Design the sitting surface of a wooden dining chair. It drops into a recess in the seat frame and must finish flush; the recess can be cut to the depth you choose. From the seat's middle, y to the rear, the right half of the recess has corners at (0, -192), (154, -173), (186, 0), (131, 156) and (0, 237) mm, rounded to 800, 70, 440, 80 and 180 mm. A ledge about 15 mm wide or more supports the edge round an opening 286 mm wide and 323 mm long. A 1,300 N sitter may cause at most 5 mm of sag. Rooms swing between dry and damp, and drinks get spilled.

Movement decides the material. Solid oak this wide, about 343 mm, would swell 2.5 to 5 mm over four points of moisture and force the frame apart. Oak-faced plywood stays put and matches the frame.

Thickness comes from the sag. With the whole load at the centre of the 286 mm span, 9 mm plywood gives 0.13 × 1,300 × 286² / (7,000 × 9³) = 2.7 mm. The next thinner sheet, 6 mm, would give about 9 mm.

The outline follows the recess, 0.5 mm smaller all round. That leaves room for glue and lets the panel drop in without force. It is a flat piece routed from sheet in one pass round the edge, with no holes, because glue on the ledge holds it.

The part in FreeCAD (millimetres):

```python
"""Seat panel."""

import FreeCAD as App
import Part
from FreeCAD import Vector

PANEL_OUTLINE = [(0, -192, 800), (154, -173, 70), (186, 0, 440), (131, 156, 80), (0, 237, 180)]
PANEL_T, PANEL_GAP = 9, 0.5

corners = PANEL_OUTLINE + [(-x, y, r) for x, y, r in PANEL_OUTLINE[::-1] if x]

points = [Vector(x, y, 0) for x, y, _ in corners]
outline = Part.Face(Part.makePolygon(points + points[:1]))
panel = outline.makeOffset2D(-PANEL_GAP).extrude(Vector(0, 0, PANEL_T))

# the gap takes its width off each corner radius
for x, y, r in corners:
    corner = Vector(x, y, PANEL_T / 2)
    edge = min(panel.Edges, key=lambda e: e.CenterOfMass.distanceToPoint(corner))
    panel = panel.makeFillet(r - PANEL_GAP, [edge])

result = panel
Part.show(result)
```
